Two upright rods, 156 mm apart, guide the carriage that raises a robot's fog head by 250 mm. Each stands between two 4 mm plates whose facing sides are 315 mm apart, in reamed 10 mm holes, and is held from outside by M6 screws with 17 x 3 mm washers. A plain plastic bush for a 12 mm shaft runs along it. A knock on the raised head puts 183 N on one rod, square to it and 45 mm below the upper plate. The air is damp, the bushes run dry, and 200 rods are needed a year.

The bush calls for a smooth 12 mm shaft that does not rust, so the rod is stainless steel 303, which turns well, and it is ground for the bush. Taken as simply supported, the knock bends it with 183 x 45 x 270/315 = 7.1 N m, or 42 MPa, far below yield.

Position matters more than strength, because two rods out of line would jam the carriage. Each end has a turned spigot of 9.98 mm that enters the reamed hole with 0.02 mm of play. The shoulders, 315 mm apart, seat on the plates.

The spigots are 3.5 mm long, half a millimetre less than the plate, so the washer clamps the plate against the shoulder and does not bottom on the rod. M6 threads 16 mm deep take the screws. Both ends are alike.

CAD program (FreeCAD, mm):

```python
"""Guide rod. A spigot at each end enters a reamed hole."""

import FreeCAD as App
import Part
from FreeCAD import Vector

PITCH = {3: 0.5, 4: 0.7, 5: 0.8, 6: 1, 8: 1.25}
TAP_DEPTH = {6: 16, 8: 22}
GUIDE_D = 12
UPRIGHT_L = 315
ROD_SPIGOT_D = 10
ROD_SPIGOT_L = 3.5
ROD_SPIGOT_PLAY = 0.02


def turned(*profile):
    """A solid of revolution about z through points (radius, z)."""
    points = [Vector(r, 0, z) for r, z in profile]
    face = Part.Face(Part.makePolygon(points + points[:1]))
    return face.revolve(Vector(0, 0, 0), Vector(0, 0, 1), 360)


def tapped_hole(m, depth):
    """A blind thread from z = 0 down: chamfer, thread, two pitches of core hole and the drill's point."""
    core, end = (m - PITCH[m]) / 2, -depth - 2 * PITCH[m]
    return turned((0, 0), (m / 2 + 0.3, 0), (m / 2, -0.3), (m / 2, -depth), (core, -depth), (core, end), (0, end - 0.6 * core))


spigot, end = (ROD_SPIGOT_D - ROD_SPIGOT_PLAY) / 2, UPRIGHT_L + ROD_SPIGOT_L
rod = Part.makeCylinder(GUIDE_D / 2, UPRIGHT_L)
rod = rod.fuse(turned((0, -ROD_SPIGOT_L), (spigot - 0.5, -ROD_SPIGOT_L), (spigot, 0.5 - ROD_SPIGOT_L), (spigot, end - 0.5), (spigot - 0.5, end), (0, end))).removeSplitter()
for place in (
    App.Placement(Vector(0, 0, end), App.Rotation()),
    App.Placement(Vector(0, 0, -ROD_SPIGOT_L), App.Rotation(Vector(1, 0, 0), 180)),
):
    rod = rod.cut(tapped_hole(6, TAP_DEPTH[6]).transformed(place.toMatrix()))

result = rod
Part.show(result)
```
